Please design the carrier for a service robot's charging points, low at its rear. It holds a round charging socket with a 16 mm threaded body in the middle, and a dock contact 24 mm to each side, with a 5 mm shank and a 16 mm head. The contacts carry 29.2 V and 6 A and must stay insulated from everything around them.

Your part lies on the outside of an upright steel bracket. The bracket has a window 70 mm wide and 26 mm high, centred on the socket, and an M3 thread 42 mm to each side of centre. Nuts and leads sit in the window. A curved cover of 247 mm inner radius passes in front, 13.3 mm from the bracket's face at the middle and closer towards the sides. We build 150 robots a year, one carrier in each.

Two live contacts have to be held clear of a steel bracket, so the carrier itself is the insulator: a flat acetal plate, laser-cut and drilled. Acetal is stiff, takes up little water and needs no coating.

The plate is 96 × 36 mm and overlaps the window by 13 mm at the ends and 5 mm above and below. At its ends the curved cover is 8.6 mm from the bracket, so 6 mm of thickness leaves 2.6 mm.

The socket's hole is 16.3 mm. The contacts get 5.5 mm holes at 24 mm, and two 3.4 mm holes at 42 mm take the M3 screws. The contact heads end 7 mm short of those screws' heads, and the M5 nuts behind them stay 6 mm from the window's ends. The corners are rounded to 3 mm.

The part in build123d (millimetres):

```python
"""Charge plate."""

from build123d import *

CLEAR = {3: 3.4, 4: 4.5, 5: 5.5, 6: 6.6}  # clearance holes
SIDES = (1, -1)  # right, left


def pairs(*points):
    """Each point and its twin on the other side."""
    return [(side * x, y) for side in SIDES for x, y in points]


CHARGE_PLATE = (96, 36, 6)
CHARGE_HOLE_X = 42
CONTACT_X = 24
SOCKET_D = 16
CHARGE_BOLTS = pairs((CHARGE_HOLE_X, 0))

with BuildPart() as plate:
    with BuildSketch():
        RectangleRounded(*CHARGE_PLATE[:2], 3)
    extrude(amount=CHARGE_PLATE[2])
    for d, points in ((SOCKET_D + 0.3, [(0, 0)]), (CLEAR[5], pairs((CONTACT_X, 0))), (CLEAR[3], CHARGE_BOLTS)):
        with Locations(*points):
            Hole(d / 2)

result = plate.part
```
